Each of the two powder feeders on a tablet press rests on three supports, which set the gap between its sole and the turning die table to 0.08 mm by feeler gauge and must then stay locked. Measured up from the deck's top face, the feeder's flat lugs, 44 mm across, sit at 66.08 mm, and an iron plate with M12 threads 24 mm deep begins 1.5 mm below that face, under a 13.5 mm hole in the deck. M8 thumb screws, 55 mm long, come down through 40 mm of feeder; for washing, the feeder can be lifted less than 5 mm before it is slid out sideways, so nothing may stand up into it. The surroundings are dusty and wiped clean, and 360 supports are needed a year.

Height is set by turning the post in its M12 thread: 0.08 mm takes 0.08 / 1.75 × 360 = 16° of turn, which a spanner can do. The lower collar has two flats 30 mm apart for it, and the 28 mm waist above is narrower than the flats.

The post's shoulder stands 13 mm above the deck. A 10.8 mm lock nut fits under it and leaves 2.2 mm for adjustment. The stud is 33 mm long and reaches 18.5 mm into the plate, about one and a half diameters.

The top is a flat seat on a 35 mm collar, with an M8 thread 20 mm deep, of which the thumb screw uses 15 mm. A fixed stud through the feeder would need a lift of more than 40 mm, and less than 5 mm is there. With a tapped hole the feeder slides away once the screws are out.

It is turned from stainless 304 bar, threaded, milled for the flats, and polished so that powder wipes off.

The model, in CadQuery:

```python
"""Feeder post; z = 0 on the shoulder over the lock nut, 13 mm above the deck's top face."""

import cadquery as cq

PITCH = 1.25  # M8
CORE = 6.8
STUD = ((12, -3.5), (9.4, 0))  # M12, with its relief
POST_FLATS = ((2, 16), 30)
DECK_Z = 1100
TABLE_Z = 1165
FEEDER_GAP = 0.08
SOLE_PROUD = 1
POST_RISE, POST_STUD = 13, (-33, *STUD)

height = TABLE_Z + FEEDER_GAP + SOLE_PROUD - DECK_Z - POST_RISE
lead_in, edge = 1, 0.5
start, (stud_d, relief_z), (relief_d, seat_z) = POST_STUD
(flats_z0, flats_z1), across = POST_FLATS
stud_r, relief_r, post_r, neck_r = stud_d / 2, relief_d / 2, 35 / 2, 28 / 2
head_z = height - 15

# The (radius, z) outline of the turned piece
profile = [
    (0, start),
    (stud_r - lead_in, start),
    (stud_r, start + lead_in),
    (stud_r, relief_z - edge),
    (stud_r - edge, relief_z),
    (relief_r, relief_z),
    (relief_r, seat_z),
    (post_r - edge, seat_z),
    (post_r, seat_z + edge),
    (post_r, flats_z1 - edge),
    (post_r - edge, flats_z1),
    (neck_r, flats_z1),
    (neck_r, head_z),
    (post_r - edge, head_z),
    (post_r, head_z + edge),
    (post_r, height - lead_in),
    (post_r - lead_in, height),
    (0, height),
]
post = cq.Workplane("XZ").polyline(profile).close().revolve(360, (0, 0), (0, 1))

# A blind thread; its core hole goes three pitches deeper.
post = post.faces(">Z").workplane().cboreHole(CORE, 8, 20, depth=20 + 3 * PITCH)

spanner_flats = (
    cq.Workplane("XY", origin=(0, 0, flats_z0))
    .pushPoints([(-across * 3 / 4, 0), (across * 3 / 4, 0)])
    .rect(across / 2, 2 * across)
    .extrude(flats_z1 - flats_z0)
)
post = post.cut(spanner_flats)

result = post
```
